In a servo, this gear turns above the motor, on a fixed 1.5 mm pin that stands on a fixed hood. Take z = 0 as the hood's top, where the gear rests.
- Hood: 3.8 mm across down to z -2.9, then 6.6 mm across down to z -6.4.
- Input, 9 mm away: 10-tooth pinion, module 0.4, 25°, shift +0.25, z -5.0 to -2.9. Below z -5.0 its own 15.1 mm wheel reaches under this gear.
- Output, on the same axis as the input: 28-tooth wheel, module 0.5, 25°, shift -0.32, z 3.05 to 6.4. Between the two turns a pinion 7.3 mm across.
- A fixed boss lies above, at z 6.55.
- Stall loads on the teeth: 11 N in, 37 N out; 920 rpm, both ways.

The input lies beside the hood and the output above it, so the gear becomes a cup turned over the hood. Its wall is 1 mm thick. The 7.2 mm bore clears the hood by 0.3 mm, and the 9.2 mm outside clears the neighbouring pinion by over 0.7 mm.

At the rim is a 35-tooth wheel, 1.4 mm thick, which runs 0.3 mm above the input's own wheel. On top is an 8-tooth pinion, 3.75 mm long. The 9 mm centres fix both counts, and the pinion's positive shift strengthens its few teeth.

The two tooth loads act at different heights and try to tilt the gear. A small hub inside the cup lengthens the bore to 6.35 mm and forms the seat on the hood. End float is 0.2 mm.

It is moulded in glass-filled nylon. A gate disc across the bore is drilled away as the bore is sized to 1.55 mm, so the upper face stays flat under the boss.

The part in CadQuery (millimetres):

```python
"""Second gear. A cup that runs over the hood.

Here z = 0 is the underside of the 35-tooth wheel, 4.7 below the hood's top. Names that end in _Z are heights above the servo's underside.
"""

from math import acos, cos, pi, radians, sin, tan
import cadquery as cq

WALL = 1.2
COVER_DRAFT = 1


class Teeth:
    """Shift, head, foot and thinning are in modules. The flank runs from foot under the shifted pitch circle to head above it."""

    def __init__(self, count, module, shift, head, foot, thinning, pressure_angle=25):
        self.count = count
        self.module = module
        self.shift = shift
        self.head = head
        self.foot = foot
        self.thinning = thinning  # this gear's share of the backlash
        self.pressure_angle = pressure_angle

    @property
    def pitch_r(self):
        return self.count * self.module / 2

    @property
    def tip_r(self):
        return self.pitch_r + (self.shift + self.head) * self.module

    @property
    def foot_r(self):
        return self.pitch_r + (self.shift - self.foot) * self.module


SECOND_WHEEL = Teeth(35, 0.4, -0.25, 1, 0.62, 0.05)
SECOND_PINION = Teeth(8, 0.5, 0.32, 0.85, 0.78, 0.025)
FLOAT = 0.1  # end float of each gear; the second, alone on its pin, has twice as much
SECOND_Z, SECOND_FACE, OUTER_SOCKET_Z = 24.9, 1.4, 36.15
SECOND_H = OUTER_SOCKET_Z - 2 * FLOAT - SECOND_Z
CUP_R, CUP_H, CUP_WALL, SECOND_HUB_D = 4.6, 7.3, 1, 3.3
OUTER_BORE = 1.55
HOOD_BOSS_Z = 29.6
SECOND_HUB_H = HOOD_BOSS_Z - SECOND_Z


def gear_outline(teeth, z=0, turn=0):
    """Involute teeth, with one arc from flank to flank as the root; unturned, a tooth points along +x."""
    alpha = radians(teeth.pressure_angle)
    base_r = teeth.pitch_r * cos(alpha)
    start_r = max(base_r, teeth.foot_r)
    half_at_base = (pi / 2 + 2 * teeth.shift * tan(alpha) - teeth.thinning) / teeth.count + tan(alpha) - alpha

    def flank(r, middle, side):
        roll = acos(min(base_r / r, 1))
        angle = radians(middle) + side * (half_at_base - tan(roll) + roll)
        return r * cos(angle), r * sin(angle)

    radii = [start_r + (teeth.tip_r - start_r) * share for share in (0, 0.15, 0.4, 0.7, 1)]
    step = 360 / teeth.count
    outline = cq.Workplane("XY", origin=(0, 0, z)).moveTo(*flank(teeth.foot_r, turn, -1))
    for k in range(teeth.count):
        middle = turn + k * step
        tip = (teeth.tip_r * cos(radians(middle)), teeth.tip_r * sin(radians(middle)))
        if teeth.foot_r < start_r:
            outline = outline.lineTo(*flank(start_r, middle, -1))
        outline = (
            outline
            .spline([flank(r, middle, -1) for r in radii[1:]], includeCurrent=True)
            .threePointArc(tip, flank(teeth.tip_r, middle, 1))
            .spline([flank(r, middle, 1) for r in radii[-2::-1]], includeCurrent=True)
        )
        if teeth.foot_r < start_r:
            outline = outline.lineTo(*flank(teeth.foot_r, middle, 1))
        outline = outline.tangentArcPoint(flank(teeth.foot_r, middle + step, -1), relative=False)
    return outline.close()


def gap_toward(teeth, angle):
    """The turn that sets a gap of a pinion toward its wheel."""
    return angle + 180 / teeth.count


bore = OUTER_BORE

wheel = gear_outline(SECOND_WHEEL, 0, 180).extrude(SECOND_FACE)
cup = (
    cq.Workplane("XY", origin=(0, 0, SECOND_FACE))
    .circle(CUP_R)
    .extrude(CUP_H - SECOND_FACE, taper=COVER_DRAFT)
    .faces(">Z").edges().fillet(CUP_WALL / 2)
)
pinion = gear_outline(SECOND_PINION, CUP_H, gap_toward(SECOND_PINION, 180)).extrude(SECOND_H - CUP_H)
cavity = cq.Workplane("XY").circle(CUP_R - CUP_WALL).extrude(CUP_H - WALL, taper=COVER_DRAFT)
hub = (
    cq.Workplane("XY", origin=(0, 0, SECOND_HUB_H))
    .circle(SECOND_HUB_D / 2)
    .extrude(CUP_H - WALL - SECOND_HUB_H)
)

result = (
    wheel
    .union(cup)
    .union(pinion)
    .cut(cavity)
    .union(hub)
    .cut(cq.Workplane("XY").circle(bore / 2).extrude(SECOND_H))
)
```
